This part joins the roll gear of a robot's forearm to the fork ahead of it, and houses two coils of a cable bundle. Datum is the gear's output face: 62 mm across, standing 3 mm out of its housing, with eight M4 threads on a 46 mm circle and a 4 mm dowel at 27 mm radius, straight above centre and midway between two threads. The gear's fixed flange, 86 mm across, lies 11 to 19 mm behind the datum; cover it up to 18 mm. A cable sleeve with a 32 × 2 mm flange is held at the centre. The fork's face is 97 mm ahead, with a 56 mm spigot, 3 mm long, four M6 screws at ±20 mm in height and ±27 mm across, and a 4 mm dowel 38 mm below centre. The fork there is a bevelled section, 96 high and 92 wide. A 6 mm stop pin stands at 40.5 mm radius, 30° from the top and to the right as seen toward the fork. Its tip lies 10 mm behind the datum, where it meets a lug on the gear's housing and takes 0.84 kN. Bending reaches 172 N m. IP65; 300 a year.

It is a short hollow beam with a bolted joint at each end. I cast it in A356 on one sand core, heat treat it to T6 and mill it from both ends.

The outside carries on the fork's octagon. The walls round the room are 4.5 mm, which the casting asks for rather than the load: 172 N m on a section modulus of about 38,000 mm³ is some 4.5 MPa.

A 9 mm wall bolts to the gear. The front opening is 54 mm wide, so the heads on the 46 mm circle, 53 mm over all, can be reached with a straight driver. The room between the ends is about 74 mm long and holds the coils. The front flange is 11 mm thick for the M6 threads.

At the rear a skirt with an 87 mm bore covers the gear's flange; it is only 2.5 mm thick at the sides, but carries none of the bending. The stop pin sits in a 16 mm boss, pressed 23 mm deep. Left round, this boss would stand only 0.6 mm clear of the room's top wall, a slit that no sand core can form. So it runs on outward at its full 16 mm width, into the corner between the top wall and the bevel beside it, over all its 19 mm in the room. A notch marks zero, and each side has two M4 threads.

The part in CadQuery (millimetres):

```python
"""Neck. X runs forward to the fork, Y up and Z to the right; the gear's output face, the brief's datum, lies at X = 95."""

import math
import cadquery as cq

STOCK = 3  # machining stock on castings
PRINT = 20  # length of core prints
DRAFT = math.tan(math.radians(1.2))
FIT = 0.04  # play of a pilot in its seat, taken off the made shaft or added round a bought one
TIGHT = 0.02
LEAD = 0.5  # lead-in chamfer
PITCH = {4: 0.7, 6: 1}
CLEAR = {4: 4.5}
NOTCH, NOTCH_LONG = 4, 5


def polar(r, angle):
    return r * math.cos(math.radians(angle)), r * math.sin(math.radians(angle))


def ring(pcd, count, start=0):
    return [polar(pcd / 2, start + 360 * k / count) for k in range(count)]


def mirrored(half):
    """The upper half of an outline, from right to left, and its image below."""
    return half + [(x, -y) for x, y in half[::-1] if y]


PROUD = 3  # every output stands this far out of its housing, as a pilot
HOLLOW_20_FLANGE, HOLLOW_20_FACE, HOLLOW_20_OUT = 86, 19, 62  # its flange is small, to lie inside the neck
HOLLOW_20_OUT_HOLES, HOLLOW_20_OUT_SCREW = ring(46, 8, 22.5), 4
HOLLOW_20_PIN_D, HOLLOW_20_PIN_LONG, HOLLOW_20_PIN_AT = 4, 8, (27, 0)
OCTAGON_HIGH, OCTAGON_WIDE, BEVEL_HIGH, BEVEL_WIDE = 48, 46, 20, 14  # half sizes of the forearm's section, and its bevels
J4_SEAT = 76
J4_STOP_R = 40.5
J4_STOP_ANGLE = 30
J4_STOP_LEVER = 5
J4_STOP_FREE = 12
NECK_STOP_D, NECK_STOP_LONG, NECK_STOP_AT = 6, 35, polar(J4_STOP_R, J4_STOP_ANGLE)
J4_MARK = (OCTAGON_HIGH - 2, 180)
NECK_BACK, NECK_FRONT, NECK_HOLES_X = J4_SEAT + 1, 192, (99, 167)
J4_FACE = J4_SEAT + HOLLOW_20_FACE
NECK_FLOOR, NECK_WALL, NECK_FLANGE, FORK_SPIGOT = J4_FACE - 2, J4_FACE + 9, NECK_FRONT - 11, 56
FORK_PIN_D, FORK_PIN_LONG, FORK_PIN_AT = 4, 10, (-38, 0)
NECK_STOP_SEAT = J4_FACE - PROUD + J4_STOP_LEVER
NECK_STOP_END = NECK_STOP_SEAT + NECK_STOP_LONG - J4_STOP_FREE


def along(x):
    """The workplane across the neck at x."""
    return cq.Workplane("YZ", origin=(x, 0, 0))


def disc(d, x0, x1, points=((0, 0),)):
    """A cylinder along the neck at each point."""
    return along(x0).pushPoints(list(points)).circle(d / 2).extrude(x1 - x0)


def rod(*points):
    """A solid of revolution about X, through (diameter, x), that is closed at both ends."""
    profile = [(points[0][1], 0), *[(x, d / 2) for d, x in points], (points[-1][1], 0)]
    return cq.Workplane("XY").polyline(profile).close().revolve(360, (0, 0, 0), (1, 0, 0))


def octagon(inset=0):
    """The forearm's section."""
    high, wide = OCTAGON_HIGH - inset, OCTAGON_WIDE - inset
    side, edge = OCTAGON_HIGH - BEVEL_HIGH - inset / 3, OCTAGON_WIDE - BEVEL_WIDE - inset / 2
    crown = high + DRAFT * edge
    return mirrored([(crown, 0), (high, edge), (side, wide), (-side, wide), (-high, edge), (-crown, 0)])


neck_skin = (
    along(NECK_BACK)
    .polyline(octagon()).close()
    .extrude(NECK_FRONT - NECK_BACK)
    .edges("|X").filter(lambda e: abs(e.Center().z) > 1)
    .fillet(3)
)

neck_room = along(NECK_WALL + STOCK).polyline(octagon(4.5)).close().extrude(NECK_FLANGE - NECK_WALL - STOCK)
for side in (1, -1):
    neck_room = neck_room.cut(
        cq.Workplane("XY", origin=(NECK_HOLES_X[1], 0, side * (OCTAGON_WIDE - 12))).circle(6).extrude(side * 12)
    )
boss = (  # it runs out into the walls, as the core can't form a slit between
    along(NECK_WALL)
    .pushPoints([polar(J4_STOP_R + 8, J4_STOP_ANGLE)])
    .slot2D(32, 16, J4_STOP_ANGLE)
    .extrude(NECK_STOP_END + 6 - NECK_WALL)
)
neck_room = neck_room.cut(boss).union(
    rod(
        (81, NECK_BACK - STOCK - PRINT),
        (81, NECK_FLOOR - STOCK),
        (20, NECK_FLOOR - STOCK),
        (20, NECK_WALL + 2 * STOCK),
        (48, NECK_WALL + 2 * STOCK),
        (48, NECK_FRONT + STOCK + PRINT),
    )
)

part = neck_skin.cut(neck_room)

# stepped bores
seat = HOLLOW_20_OUT + FIT
neck_bore = rod(
    (HOLLOW_20_FLANGE + 1, NECK_BACK),
    (HOLLOW_20_FLANGE + 1, NECK_FLOOR),
    (seat + 2 * LEAD, NECK_FLOOR),
    (seat, NECK_FLOOR + LEAD),
    (seat, J4_FACE),
    (32.1, J4_FACE),
    (32.1, J4_FACE + 2),
    (26 + 2 * LEAD, J4_FACE + 2),
    (26, J4_FACE + 2 + LEAD),
    (26, NECK_WALL + STOCK),
)
neck_mouth = rod(
    (FORK_SPIGOT + 2 * LEAD, NECK_FRONT),
    (FORK_SPIGOT, NECK_FRONT - LEAD),
    (FORK_SPIGOT, NECK_FRONT - 4),
    (54, NECK_FRONT - 4),
    (54, NECK_FLANGE - 1),
)
part = part.cut(neck_bore).cut(neck_mouth).cut(disc(53.8, NECK_WALL + STOCK, NECK_WALL))

# screw holes in the wall and threads in the flange
part = part.cut(disc(CLEAR[HOLLOW_20_OUT_SCREW], J4_FACE, NECK_WALL + STOCK, HOLLOW_20_OUT_HOLES))
part = part.cut(along(NECK_FRONT).rarray(40, 54, 2, 2).circle(6 / 2).extrude(NECK_FLANGE - NECK_FRONT - 3 * PITCH[6]))

# threads in the sides, with their tapping drill running deeper
for side in (1, -1):
    for d, deep in ((4, 6), (4 - PITCH[4], 6 + 3 * PITCH[4])):
        part = part.cut(
            cq.Workplane("XY", origin=(0, 0, side * OCTAGON_WIDE))
            .pushPoints([(x, 0) for x in NECK_HOLES_X])
            .circle(d / 2)
            .extrude(-side * deep)
        )

# reamed holes in which the pins are pressed
part = part.cut(disc(HOLLOW_20_PIN_D - TIGHT, J4_FACE, J4_FACE + HOLLOW_20_PIN_LONG / 2, [HOLLOW_20_PIN_AT]))
part = part.cut(disc(FORK_PIN_D - TIGHT, NECK_FRONT, NECK_FRONT - FORK_PIN_LONG / 2, [FORK_PIN_AT]))
part = part.cut(disc(16, NECK_BACK, NECK_STOP_SEAT, [NECK_STOP_AT]))
part = part.cut(disc(NECK_STOP_D - TIGHT, NECK_STOP_SEAT, NECK_STOP_END, [NECK_STOP_AT]))

# zero mark: a notch in the rim, down to the radius of J4_MARK
mark_r, mark_angle = J4_MARK
neck_mark = (
    along(NECK_BACK)
    .pushPoints([polar(mark_r + 1.25 * NOTCH, mark_angle)])
    .slot2D(2.5 * NOTCH, NOTCH, mark_angle)
    .extrude(NOTCH_LONG)
)
part = part.cut(neck_mark)

result = part
```
